A small brushed motor drives a robot car's gearbox through a face gear. Its bare shaft needs a pinion. Distances run along the motor's axis, from the face gear's axis, which crosses it at right angles.

- Motor shaft: 2 mm, end at 5.6 mm; a straight knurl, 2.15 mm over its ridges, runs from 6.1 to 9.6 mm. The motor's bush starts at 13.5 mm.
- Face gear: 30 teeth, module 0.5, lying between 7.2 and 8.3 mm. Its root plane is 2.8 mm from the motor's axis and its tips 1.75 mm. A hub of 3.1 mm radius stands at its centre.
- Ratio 30:8.
- 24,000 rpm; about 3 mN m at stall, in both directions.
- Greased, indoors. It must stay on without glue.
- 6,000 a year.

At 2 mm pitch radius, 3 mN m makes only 1.5 N at the teeth. Holding on to the shaft is the harder task. I mould the pinion in nylon, which is tough enough to stretch over a knurl and runs well against other plastics.

The bore is 1.94 mm, so the knurl's ridges bite about 0.1 mm into it all round. The pinion is 5.4 mm long, from 4.7 to 10.1 mm, and covers the whole knurl. That also puts teeth across the full width of the face gear and leaves 1.6 mm to its hub. The far end is closed by a floor 0.87 mm thick, which stops the shaft when it is pressed in.

The 8 teeth are shifted outward by 0.4 of a module, which thickens their roots. The root radius is 1.58 mm, and leaves 0.6 mm of wall round the bore. The tips reach 2.6 mm, 0.2 mm short of the face gear's root.

The model, in FreeCAD:

```python
"""Motor pinion. Closed at z = 0, and pressed on the knurl of the motor's shaft.

z = 0 lies 4.7 mm from the face gear's axis, and z runs toward the motor.
PINION_X (the closed end) and MOTOR_X (the motor's front face) count from the gearbox's
output axis, which lies 11.5 mm farther from the motor than the face gear's axis.
"""

import math
import FreeCAD as App
import Part
from FreeCAD import Vector

MODULE, PRESSURE_ANGLE, THINNING, ROOT_ROUND = 0.5, 20, 0.03, 0.23
MOTOR_PINION = (8, 0.4, 2.6, 1.58)
PINION_X, PINION_L = 16.2, 5.4
MOTOR_X = 26.57
MOTOR_SHAFT_D = 2
MOTOR_SHAFT_L = 9.5


def polar(radius, degrees):
    return Vector(radius * math.cos(math.radians(degrees)), radius * math.sin(math.radians(degrees)), 0)


def gear_outline(teeth, shift, tip, root):
    """Involute teeth with fully rounded roots, the first on +x."""
    pressure = math.radians(PRESSURE_ANGLE)
    pitch = MODULE * teeth / 2
    base = pitch * math.cos(pressure)
    thickness = MODULE * (math.pi / 2 + 2 * shift * math.tan(pressure)) - THINNING

    def half_angle(radius):
        angle = math.acos(min(base / radius, 1))
        return math.degrees(thickness / 2 / pitch + math.tan(pressure) - pressure - math.tan(angle) + angle)

    form = root + ROOT_ROUND
    start = max(base, form)
    flank = [start + (tip - start) * (k / 4) ** 1.5 for k in range(5)]
    sides = []
    for side in (-1, 1):
        curve = Part.BSplineCurve()
        curve.interpolate([polar(r, side * half_angle(r)) for r in flank])
        edges = [curve.toShape()]
        if form < base:
            edges.append(Part.LineSegment(*[polar(r, side * half_angle(r)) for r in (form, base)]).toShape())
        sides.append(edges)
    top = Part.LineSegment(polar(tip, -half_angle(tip)), polar(tip, half_angle(tip))).toShape()
    gap = Part.Arc(polar(form, half_angle(form)), polar(root, 180 / teeth), polar(form, 360 / teeth - half_angle(form))).toShape()
    tooth = sides[0][::-1] + [top] + sides[1] + [gap]
    outline = [edge.rotated(Vector(0, 0, 0), Vector(0, 0, 1), 360 * k / teeth) for k in range(teeth) for edge in tooth]
    return Part.Face(Part.Wire(outline))


floor = MOTOR_X - MOTOR_SHAFT_L - PINION_X
pinion = gear_outline(*MOTOR_PINION).extrude(Vector(0, 0, PINION_L))
pinion = pinion.cut(Part.makeCylinder(MOTOR_SHAFT_D / 2 - 0.03, PINION_L - floor, Vector(0, 0, floor)))

result = pinion
Part.show(result)
```
